We need a lever that draws a grooved hose adapter into a coupling and locks it there. Datum: its pin axis, arm closed, X along the flow away from the mouth, Y outward, in mm.

- **Pin and slot:** 7.51 pin, 14 wide slot.
- **Adapter:** surface at Y −7.65. Its R11.1 groove is centred at X 1.3, Y −1.4 when locked. The open arm must clear it.
- **Stops:** closed, a rib at X 14 to 17, its top rising from Y 8.2 to 10. Open by 110°, a bridge at X −21.9, Y 8.2.
- **Room:** from X 18 to 33 the body stays below Y 10.6; beyond X 62 a port boss stays below Y 1.6.
- **Pull ring:** two turns of 2.5 wire, near the free end.

Loads are 150 N by hand at X 66, 110 N on the ring and 2.8 kN between cam and pin. It works wet and muddy, up to 50 °C. Quantity: 60,000 a year.

Nylon with 30% glass stays tough when wet, and moulding gives the cam its shape without machining. The cam is a 10 mm radius set 3 mm off the pin, blending into a 7 mm nose that seats in the groove. Closed, it reaches Y −12.2; open, it clears the adapter by 0.3 mm.

The neck governs strength. 150 N at 45 mm, on 13.6 × 7.5 mm less a flute, gives about 60 MPa, against 80 to 110 at break when wet. At the 4.6 mm of the bar's far end it would be 140.

The 13.6 mm width leaves 0.4 mm in the slot, and the 7.7 mm hole turns freely. The 5.6 mm eye passes both turns of the ring. The tip turns 35° inward for the finger but stays above Y 9.

Six small holes and the flute thin the thick places. The mould parts 1.5 mm from one side, so flash stays off the middle of the cam.

The model, in CadQuery:

```python
"""Cam arm."""

from math import cos, radians, sin, sqrt, tan
import cadquery as cq

DRAFT = 0.5
ARM_HOLE = 7.7
ARM_W, ARM_SEAM, ARM_EDGE_R, HOLE_EDGE = 13.6, 1.5, 0.8, 0.4
CAM_R, THROW, THROW_ANGLE, NOSE_R, NOSE_ANGLE = 10, 3, 48, 7, 54
BAR_IN, BAR_OUT, BACK_R = 14.5, 19.1, 40
NECK_IN, THROAT_R = 11.5, 12
KNEE_X, KNEE_R = 59.5, 8
TIP_L, TIP_T, TIP_ANGLE, TIP_R = 12.5, 4.2, 35, 1.8
EYE_X, EYE_Y, EYE_D, EYE_BOSS_D = 55.5, 13.8, 5.6, 8.8
HEAD_CORES, HEAD_CORE_D = [(7, 2.5), (3, 7), (7.5, 9)], 3
LOBE_CORES, LOBE_CORE_D = [(-2, -7), (2.8, -8), (7.8, -2.8)], 2  # a solid strut runs between them from nose to pin
FLUTE_X, FLUTE_RUN, FLUTE_W, FLUTE_WALL = 11.3, 6, 3, 5.1


def polar(length, angle):
    """A vector in the XY plane, by length and angle in degrees."""
    return cq.Vector(length * cos(radians(angle)), length * sin(radians(angle)))


CAM = polar(THROW, -THROW_ANGLE)
NOSE = CAM + polar(CAM_R - NOSE_R, -NOSE_ANGLE)
BACK = cq.Vector(CAM.x + sqrt((BACK_R - CAM_R) ** 2 - (BAR_OUT - BACK_R - CAM.y) ** 2), BAR_OUT - BACK_R)
THROAT = cq.Vector(NOSE.x + sqrt((NOSE_R + THROAT_R) ** 2 - (NECK_IN - THROAT_R - NOSE.y) ** 2), NECK_IN - THROAT_R)


def make_flute():
    """The groove in the inner face of the arm's neck."""
    groove = (
        cq.Workplane("XZ", origin=(FLUTE_X + BACK_R / 2, 0, 0))
        .placeSketch(cq.Sketch().rect(BACK_R, FLUTE_W).vertices().fillet(FLUTE_W / 3).reset())
        .extrude(-BAR_OUT, taper=DRAFT)
    )
    floor = (  # its floor follows the back, then runs out
        cq.Workplane("XY")
        .center(BACK.x + FLUTE_RUN / 2, BACK.y)
        .slot2D(FLUTE_RUN + 2 * (BACK_R - FLUTE_WALL), 2 * (BACK_R - FLUTE_WALL))
        .extrude(FLUTE_W, both=True)
    )
    return groove.intersect(floor)


def leave_circle(centre, radius, start, way):
    """The point where a line through start, running along the unit vector way, leaves a circle."""
    offset = start - centre
    run = offset.dot(way)
    return start + way * (sqrt(run**2 - offset.dot(offset) + radius**2) - run)


def make_outline(inset=0):
    """The arm's outline, drawn in by inset all round."""
    eye, boss_r = cq.Vector(EYE_X, EYE_Y), EYE_BOSS_D / 2 - inset
    along, across = polar(1, -TIP_ANGLE), polar(1, -90 - TIP_ANGLE)
    bar = (cq.Vector(EYE_X, BAR_IN) - cq.Vector(THROAT.x, NECK_IN)).normalized()
    bar_end = cq.Vector(EYE_X, BAR_IN) + cq.Vector(-bar.y, bar.x) * inset

    heel, lobe = (CAM + way.normalized() * (CAM_R - inset) for way in (CAM - BACK, NOSE - CAM))
    toe = NOSE + (THROAT - NOSE).normalized() * (NOSE_R - inset)
    neck = leave_circle(THROAT, THROAT_R + inset, bar_end, bar)
    knee = cq.Vector(KNEE_X - inset * tan(radians(TIP_ANGLE / 2)), BAR_OUT - inset)
    tip_out = cq.Vector(KNEE_X, BAR_OUT) + along * (TIP_L - inset) + across * inset
    tip_in = tip_out + across * (TIP_T - 2 * inset)
    boss_in = leave_circle(eye, boss_r, bar_end, bar * -1)
    boss_out = leave_circle(eye, boss_r, tip_in, along * -1 * -1) if False else None
    boss_out = leave_circle(eye, boss_r, tip_in, along)

    profile = (
        cq.Workplane("XY")
        .moveTo(heel.x, heel.y)
        .threePointArc(CAM - cq.Vector(CAM_R - inset, 0), lobe)
        .radiusArc(toe, inset - NOSE_R)
        .radiusArc(neck, THROAT_R + inset)
        .lineTo(boss_in.x, boss_in.y)
        .threePointArc(eye - cq.Vector(0, boss_r), boss_out)
        .lineTo(tip_in.x, tip_in.y)
        .lineTo(tip_out.x, tip_out.y)
        .lineTo(knee.x, knee.y)
        .lineTo(BACK.x, BAR_OUT - inset)
        .radiusArc(heel, inset - BACK_R)
        .close()
    )
    outline = cq.Sketch().face(profile.val())
    for corner, radius in (
        (knee, KNEE_R - inset),
        (neck, BACK_R - inset),
        (tip_out, TIP_R - inset),
        (tip_in, TIP_R - inset),
        (boss_in, TIP_R + inset),
        (boss_out, TIP_R + inset),
    ):
        outline = outline.reset().vertices(cq.NearestToPointSelector(corner.toTuple())).fillet(radius)
    return outline.reset()


rise = ARM_W - ARM_SEAM
outline, top = make_outline(), make_outline(rise * tan(radians(DRAFT)))
seam = cq.Workplane("XY", origin=(0, 0, ARM_SEAM - ARM_W / 2))
arm = (
    seam.placeSketch(outline, top.moved(cq.Location((0, 0, rise))))
    .loft(ruled=True)
    .union(seam.placeSketch(outline).extrude(-ARM_SEAM))
    .faces("|Z")
    .edges()
    .fillet(ARM_EDGE_R)
)
arm = (
    arm.copyWorkplane(cq.Workplane("XY", origin=(0, 0, ARM_W / 2)))
    .pushPoints([(0, 0)])
    .hole(ARM_HOLE)
    .pushPoints([(EYE_X, EYE_Y)])
    .hole(EYE_D)
    .faces("|Z")
    .edges()
    .filter(lambda edge: edge.IsClosed())
    .chamfer(HOLE_EDGE)
    .pushPoints(HEAD_CORES)
    .hole(HEAD_CORE_D)
    .pushPoints(LOBE_CORES)
    .hole(LOBE_CORE_D)
    .cut(make_flute())
)

result = arm
```
